Lower half of a toy robot's forearm, which houses a dart launcher. Datum: centre of the elbow end; x across, y toward the wrist, z up. The upper half joins at z = 0, with two 2.3 × 8 mm tapping screws driven from below at (13.2, 10.6) and (−14.4, 26); round each, its 4.9 mm spigot enters this half by 1 mm.

- Elbow: the upper arm's 8 mm square tenon, standing on edge, enters along y. A face at y = −0.35 and a flange at y = 2.25 enclose the end wall.
- Wrist: a fist of 25.5 by 24.5 mm passes out; its flange, 0.9 mm larger all round, lies at y = 45.9 to 47.4.
- Trigger: 2.4 mm pins at y = 16, z = 0, |x| = 11.2 to 12.9. Its button, 3.2 mm wide, spans y = 6.4 to 11.4, reaches z = −19.5 and swings 11° toward the elbow. At rest its pad's underside is at z = −0.7 over (4.2, 9.5). Both ends of the swing need a stop.
- A spring plate, y = 20.5 to 22, has ears to |x| = 13.9, 5 mm high. It takes 20 N toward the elbow.
- 20 N on the button; 15 N at the knuckles, y = 71.
- 100,000 yearly.

Everything inside is laid into this half and held when the upper half closes, so each seat is a half seat, open at z = 0. One ABS moulding with 1.5 mm walls can form them all in its opening direction.

The elbow wall is thicker, 2.1 mm, because 15 N at the knuckles puts 15 × 71 = 1.07 N·m on it. Its opening is square and on edge, so the arm can't turn and each half takes a plain V.

Two ribs, 1.2 mm thick, carry the trigger's pins in 2.7 mm half bearings, and slots in the same ribs hold the plate's ears. Behind the plate stand two strips, 1.5 mm thick, for the 20 N; the space between them is left free for the trigger.

The trigger rests on a 2.6 mm post. The button's window is 3.8 mm wide, and its edge toward the elbow slopes so that the button lies flat on it at 11°. The window is therefore the second stop. Rib roots have a radius of 0.75 mm.

The model, in build123d:

```python
"""Left forearm bottom."""

from functools import cache
from math import acos, copysign, cos, radians, sin, sqrt, tan
from build123d import *

WALL = 1.5
COVE = 0.75
DRAFT = 0.6
PLAY = 0.1  # a side, between mouldings that locate each other
SLIDE = 0.3
PILOT_D = 1.8
PILOT_L = 16
CLEAR_D = 2.5
BOSS_D, WELL_D, WELL_BOSS_D, SPIGOT_L, SEAT = 5, 4.9, 7.2, 1, 2.4  # SEAT: from the joint to the screw's head
TENON_W = 8
ELBOW_WALL = 2.1
LEFT_FOREARM = [(10.5, 0), (15, 4.5), (17.8, 14), (18.2, 26), (16.6, 41)]  # radius, place
RIGHT_FOREARM = [(10.5, 0), (14.3, 4.5), (16.8, 15), (16.2, 27), (12.4, 40)]
WRIST, LEFT_CUFF_R, RIGHT_CUFF_R = 49, 18.3, 13
DISC_Y, DISC_R, DISC_RISE, DISC_RIM = 25, 6.2, 1.8, 1.5
DISC_DISH = 0.2  # no deeper than the mould strips
SPINE, ELBOW_TAB = [(-5, 2), (0, 2), (0, 27.6), (2.6, 30.1), (2.6, 40.8), (-5, 40.8)], (2.2, 5.2, 2.2)
STRIPE = [(-3.2, 3), (-1.6, 3), (-1.6, 28.2), (1, 30.7), (1, 40), (-1.6, 40), (-1.6, 31.8), (-3.2, 29.8)]
GAUNTLET, WRIST_TAB = [(-5, 5, 1), (5, 5, 1), (6.5, 19, 1), (3, 22, 1), (3, 36, 1), (-3, 36, 1), (-3, 22, 1), (-6.5, 19, 1)], (8, 12, 32, 37.5)
FOREARM_SCREWS = {"left": [(13.2, 10.6), (-14.4, 26)], "right": [(0, 12), (-8.5, 34)]}  # x, y
FIST = {"left": (25.5, 24.5, 22), "right": (19, 17.6, 18)}  # width, thickness, length
HAND_FLANGE = 1.5
PLATE_Y, PLATE_EAR, CRADLE_X, PLATE_SEAT = 20.5, (14, 2.5), 11.3, (9.6, 10.3)
TRIGGER_Y = 16
TRIGGER_PIN_D = 2.4
TRIGGER_SWING = 11
BUTTON, TRIGGER_SPRING_AT, PAD_T = (3.2, 6.4, 11.4, 19.5), (4.2, 9.5, 8.5), 1.4
MUZZLE_BACK = WRIST - WALL - PLAY - HAND_FLANGE


def polar(r, angle, at=(0, 0)):
    return at[0] + r * cos(radians(angle)), at[1] + r * sin(radians(angle))


def flipped(points):
    return [(-p[0], *p[1:]) for p in reversed(points)]


def box(x0, x1, y0, y1, r=0):
    return [(x0, y0, r), (x1, y0, r), (x1, y1, r), (x0, y1, r)]


def diamond(width):
    return [polar(width / sqrt(2), a) for a in (0, 90, 180, 270)]


def outline(points, z=0, grow=0, smooth=False):
    """A closed wire through corners (x, y, radius) at height z, moved outward by grow."""
    spots = [Vector(p[0], p[1], z) for p in points]
    trios = lambda v: zip(v[-1:] + v[:-1], v, v[1:] + v[:1])
    turn = copysign(1, sum(b.cross(c).Z for _, b, c in trios(spots)))
    moved = []
    for a, b, c in trios(spots):
        m, n = ((q - p).normalized().cross(Vector(0, 0, turn)) for p, q in ((a, b), (b, c)))
        moved.append(b + (m + n) * (grow / (1 + m.dot(n))))
    if smooth:
        return Wire([Edge.make_spline(moved, periodic=True)])
    corners = []
    for (a, b, c), p in zip(trios(moved), points):
        u, v = (a - b).normalized(), (c - b).normalized()
        r = max(p[2] + grow * turn * copysign(1, v.cross(u).Z), 0.2) if len(p) > 2 and p[2] else 0
        half = acos(u.dot(v)) / 2
        corners.append((b + u * (r / tan(half)), b + (u + v).normalized() * (r / sin(half) - r), b + v * (r / tan(half))) if r else (b,))
    edges = []
    for this, after in zip(corners, corners[1:] + corners[:1]):
        if len(this) > 1:
            edges.append(Edge.make_three_point_arc(*this))
        edges.append(Edge.make_line(this[-1], after[0]))
    return Wire(edges)


def pad(points, z0, z1, draft=DRAFT, grow=0, smooth=False):
    """A prism that has the given outline at z0 and widens by draft toward z1."""
    if not draft:
        return Solid.extrude(Face(outline(points, z0, grow, smooth)), (0, 0, z1 - z0))
    return Solid.make_loft([outline(points, z0, grow, smooth), outline(points, z1, grow + abs(z1 - z0) * tan(radians(draft)), smooth)], ruled=True)


def peg(at, d, z0, z1, draft=DRAFT):
    """A round of diameter d at z0 that widens by draft toward z1."""
    base = Plane((at[0], at[1], z0), x_dir=(0.6, 0.8, 0), z_dir=(0, 0, z1 - z0))
    if not draft:
        return Solid.make_cylinder(d / 2, abs(z1 - z0), base)
    return Solid.make_cone(d / 2, d / 2 + abs(z1 - z0) * tan(radians(draft)), abs(z1 - z0), base)


def turned(profile, on=Plane.XY):
    """A solid turned about the plane's normal from corners (radius, place, corner radius)."""
    return on * Solid.revolve(Plane.XZ * Face(outline(profile)), 360, Axis.Z)


def along_x(y=0, z=0, side=1):
    return Plane((0, y, z), x_dir=(0, 0, -side), z_dir=(1, 0, 0))


def rod(on, d, a, b):
    return Solid.make_cylinder(d / 2, b - a, on.offset(a))


def across_y(points, y0, y1, draft=0, grow=0):
    """A prism along Y of corners (x, z)."""
    return Plane.XZ * pad(points, -y0, -y1, draft, grow)


def past(level, side):
    """All that lies on the other side of a flat parting."""
    return pad(box(-300, 300, -300, 300), level, level - side * 100, 0)


def forearm_profile(hand, inset):
    """Half the section of a forearm: a barrel, and its cuff."""
    rows = [Vector(r, y) for r, y in (LEFT_FOREARM if hand == "left" else RIGHT_FOREARM)]
    guide = Edge.make_spline(rows)
    curve = [guide @ (k / 10) + (guide % (k / 10)).cross(Vector(0, 0, -inset)) for k in range(11)]
    curve[0] = Vector(rows[0].X - inset * 0.4, inset)
    a, end = curve[-1], WRIST - inset
    if hand == "left":
        lip = Vector(a.X - 0.6, end)
        cuff = [Edge.make_three_point_arc(a, (LEFT_CUFF_R - inset, (a.Y + end) / 2), lip)]
    else:
        lip = Vector(RIGHT_CUFF_R - inset, end)
        cuff = Wire.make_polygon([a, a + (0.5, 0.5), lip], close=False).edges()
    return Face(Wire([Edge.make_spline(curve), *cuff, *Wire.make_polygon([lip, (0, end + 0.4), (0, inset - 0.3), curve[0]], close=False).edges()]))


@cache
def forearm_form(hand, side, inset=0, disc=True):
    barrel = Solid.revolve(forearm_profile(hand, inset).rotate(Axis.Y, side * 90), 360, Axis.Y)
    return barrel + forearm_disc(hand, side, inset) if disc else barrel


def forearm_disc(hand, side, inset):
    top = max(r for r, _ in (LEFT_FOREARM if hand == "left" else RIGHT_FOREARM)) + DISC_RISE - inset
    rim, floor = DISC_R - DISC_RIM, top - DISC_DISH
    face = [(0.8, top), (0, top)] if inset else [(rim, top), (rim - 0.4, floor), (0, floor)]
    boss = turned([(0, 10), (DISC_R - inset, 10), (DISC_R - inset, top - 0.3, 0.7), *face], along_x(DISC_Y, 0, side))
    return boss if hand == "left" else boss.mirror(Plane.YZ)


def nut_boss(at, side, level=0):
    return peg(at, BOSS_D, level - side * 2, level + side * 40) - peg(at, PILOT_D + 0.14, level - side * 3, level + side * PILOT_L, -DRAFT)


def spigot(at, side, level=0):
    """The end of a screw boss, which enters the other half and locates it."""
    r, p = BOSS_D / 2 - 0.05, PILOT_D / 2 + 0.08
    return turned([(p, -0.4), (p, SPIGOT_L - 0.3), (p + 0.3, SPIGOT_L), (r - 0.3, SPIGOT_L), (r, SPIGOT_L - 0.3), (r, -0.4)], Plane((*at, level), z_dir=(0, 0, -side)))


def well_boss(at, side, level=0):
    return peg(at, WELL_BOSS_D, level - side * 2, level + side * 40)


def well(at, side, level=0):
    """Socket for the spigot, screw hole, and the well that the head lies in."""
    r, c, w = BOSS_D / 2 + 0.05, CLEAR_D / 2, WELL_D / 2
    return turned([(0, -3), (r, -3), (r, SPIGOT_L), (c, SPIGOT_L), (c, SEAT), (w, SEAT), (w + 0.4, 40), (0, 40)], Plane((*at, level), z_dir=(0, 0, side)))


def wall_rib(points, side, start=-1):
    """A rib from start to the shell's wall."""
    return pad(points, side * start, side * 32)


def wrist_outline(hand):
    w, t, _ = FIST[hand]
    return box(-w / 2, w / 2, -t / 2, t / 2, t * 0.41)


def button_window():
    """The button's back meets its sloping edge at the end of the swing."""
    back = lambda z: TRIGGER_Y - (TRIGGER_Y - BUTTON[1]) / cos(radians(TRIGGER_SWING)) + z * tan(radians(TRIGGER_SWING - DRAFT))
    front, half = BUTTON[2] + 0.2, BUTTON[0] / 2 + 0.3
    return Plane.YZ * pad([(back(-9), -9), (front, -9), (front, -22), (back(-22), -22)], -half, half, 0)


def launcher_ribs(side):
    """Cradles for the trigger's pins, and a wall behind the spring plate."""
    cradle = box(CRADLE_X, CRADLE_X + 1.2, TRIGGER_Y - 5.5, PLATE_Y + 4)
    back = wall_rib(box(-CRADLE_X - 0.5, CRADLE_X + 0.5, PLATE_Y - 0.12 - WALL, PLATE_Y - 0.12), side)
    notch = pad(box(-PLATE_SEAT[0], PLATE_SEAT[0], TRIGGER_Y, PLATE_Y + 2), -side * 2, PLATE_SEAT[1] if side > 0 else -33, -DRAFT)
    return [wall_rib(cradle, side), wall_rib(flipped(cradle), side), back - notch]


def launcher_posts(side):
    """The post that the trigger rests on, or the seat and guide of its spring."""
    x, y, seat = TRIGGER_SPRING_AT
    if side < 0:
        return [peg((x, y), 2.6, -PAD_T / 2, -20)]
    return [peg((x, y), 4.4, seat, 20), peg((x, y), 1.4, seat - 3, seat + 0.5, 12)]


def launcher_rooms(side, ribs):
    """The inside of the left forearm, rounded where ribs meet the barrel."""
    barrel, cuff = ((forearm_form("left", side, WALL, False) - past(-side * 0.5, side)) - ribs).solids().sort_by(Axis.Y)
    roots = [e for f in barrel.faces().filter_by(GeomType.REVOLUTION) for e in f.edges() if e.center().Z * side > 0]
    return [barrel.fillet(COVE, roots), cuff, forearm_disc("left", side, WALL) - ribs]


hand = "left"
side = -1

screws = FOREARM_SCREWS[hand]
with BuildPart() as half:
    add(forearm_form(hand, side))
    if side > 0 and hand == "left":
        add(forearm_form(hand, side, -0.8, False) & pad(SPINE, 20, 8, 2))
        add(pad(STRIPE, 5, 25) - forearm_form(hand, side, -0.3, False), mode=Mode.SUBTRACT)
    if side > 0 and hand == "right":
        add(forearm_form(hand, side, -1.2, False) & pad(GAUNTLET, 20, 8, 3))
        add(forearm_form(hand, side, -0.8, False) & pad(box(-WRIST_TAB[1], -WRIST_TAB[0], *WRIST_TAB[2:], 0.6), 16, 2, 2))
    tab = box(8, 20, *ELBOW_TAB[:2])
    add(forearm_form(hand, side, -0.7, False) & pad(tab if hand == "left" else flipped(tab), side * ELBOW_TAB[2], -side, 3))
    inside = [(nut_boss if side > 0 else well_boss)(p, side) for p in screws]
    ribs = [wall_rib(box(-20, 20, *span), side) for span in ((-1, ELBOW_WALL), (MUZZLE_BACK - 1.35, MUZZLE_BACK - 0.15))]
    if hand == "left":
        for room in launcher_rooms(side, ribs + launcher_ribs(side)):
            add(room - (inside + launcher_posts(side)), mode=Mode.SUBTRACT)
    else:
        add(forearm_form(hand, side, WALL) - (inside + ribs), mode=Mode.SUBTRACT)
    add([past(0, side), across_y(diamond(TENON_W + 0.1), -2, 3), across_y(wrist_outline(hand), MUZZLE_BACK - 2, WRIST + 2, 0, PLAY)], mode=Mode.SUBTRACT)
    if hand == "left":
        ears = pad(box(-PLATE_EAR[0], PLATE_EAR[0], PLATE_Y - PLAY, PLATE_Y + WALL + PLAY), side * (PLATE_EAR[1] + PLAY), -side, 6)
        add([ears, rod(along_x(TRIGGER_Y, 0, side), TRIGGER_PIN_D + SLIDE, -CRADLE_X - 2, CRADLE_X + 2)], mode=Mode.SUBTRACT)
        if side < 0:
            add(button_window(), mode=Mode.SUBTRACT)
    if side > 0:
        add([spigot(p, side) for p in screws])
    else:
        add([well(p, side) for p in screws], mode=Mode.SUBTRACT)

result = half.part
```
